- Carries the rotor of a ring encoder on the end of a crane arm's tilt stub, so that the arm's angle can be read.
- Datum: the stub's end face. It is 25 mm across with a 0.5 mm chamfer, and has a central M8 thread 14 mm deep.
- The stub's bearing ends 1 mm behind that face and must stay free.
- A fixed housing surrounds the hub: 40 mm bore up to 7 mm from the datum, 76 mm or more beyond.
- Rotor: bore 30 mm, outside 50 mm, 10 mm long, bonded on. It must lie from 9 to 19 mm.
- The stator's bore is 50.6 mm, which leaves a 0.3 mm gap all round.
- The encoder's lead crosses the housing just beyond the rotor, so nothing should stand out there.
- Load: only the rotor's 90 g.
- 12 a year.

With a 0.3 mm gap, running true matters more than strength. The hub is turned from 6061 aluminium, and one countersunk M8 × 30 screw holds it. The screw's cone draws the hub toward the thread's centre; the gap still has to be checked all round before the bond sets.

The foot is 24 mm across, so it stands on the flat of the stub's end inside the chamfer, away from the bearing. It passes the housing's 40 mm bore with 8 mm to spare all round.

A flange 36 mm across and 2 mm thick sets the rotor's position at 9 mm. Above it a 29.96 mm seat fills the rotor's bore and leaves a thin bond line.

The screw's head sinks flush with the end at 19 mm, so the encoder's lead stays clear. It leaves 11 mm of screw in the stub.

The model, in build123d:

```python
"""Sensor hub. The stub's end face, from which the brief measures, lies at z = -1; z points away from the stub."""

import math
from build123d import *

CLEARANCE = {3: 3.4, 4: 4.5, 5: 5.5, 6: 6.6, 8: 9, 10: 11, 12: 13.5, 16: 17.5}


def path(corners, closed=False):
    """Edges through corners (point, radius), with each corner rounded by its radius."""
    spots, count = [], len(corners)
    for k, (p, r) in enumerate(corners):
        if not r or not closed and k in (0, count - 1):
            spots.append((p, None, p))
            continue
        a, b = (corners[k - 1][0] - p).normalized(), (corners[(k + 1) % count][0] - p).normalized()
        half = math.radians(a.get_angle(b)) / 2
        spots.append((p + a * (r / math.tan(half)), p + (a + b).normalized() * (r / math.sin(half) - r), p + b * (r / math.tan(half))))
    edges = []
    for k, (start, middle, end) in enumerate(spots):
        if middle is not None:
            edges.append(Edge.make_three_point_arc(start, middle, end))
        if (closed or k < count - 1) and (spots[(k + 1) % count][0] - end).length > 1e-6:
            edges.append(Edge.make_line(end, spots[(k + 1) % count][0]))
    return Wire(edges)


def polygon(points, radius=0):
    """A face through (u, v) or (u, v, corner radius)."""
    if sum(a[0] * b[1] - a[1] * b[0] for a, b in zip(points, [*points[1:], points[0]])) < 0:
        points = points[::-1]
    return Face(path([(Vector(p[0], p[1]), p[2] if len(p) > 2 else radius) for p in points], closed=True))


def half_section(start, outside, inside=(), edge=0.5):
    """The half section of a turned piece, to revolve about z. From z = start, outside and inside are steps
    (diameter, z of its end) or cones (diameter, next diameter, z of its end). Outer corners are chamfered by edge."""
    def run(steps):
        z, points = start, []
        for step in steps:
            points += [(step[0] / 2, z), (step[-2] / 2, step[-1])]
            z = step[-1]
        return points
    raw = run(outside) + run(inside or [(0, outside[-1][-1])])[::-1]
    raw = [Vector(*p) for p, q in zip(raw, [raw[-1], *raw]) if p != q]
    points = []
    for before, p, after in zip([raw[-1], *raw], raw, [*raw[1:], raw[0]]):
        a, b = before - p, after - p
        square = abs(a.normalized().dot(b.normalized())) < 1e-6
        if edge and p.X > 0 and square and b.cross(a).Z > 0 and min(a.length, b.length) > 2.4 * edge:
            points += [p + a.normalized() * edge, p + b.normalized() * edge]
        elif abs(a.normalized().cross(b.normalized()).Z) > 1e-9:
            points.append(p)
    return Plane.XZ * polygon([(p.X, p.Y) for p in points])


with BuildPart() as hub:
    revolve(half_section(-1, [(24, 6), (36, 8), (29.96, 18)], [(CLEARANCE[8], 18 - 4.46), (CLEARANCE[8], 17.92, 18)], edge=0.3), Axis.Z)

result = hub.part
```
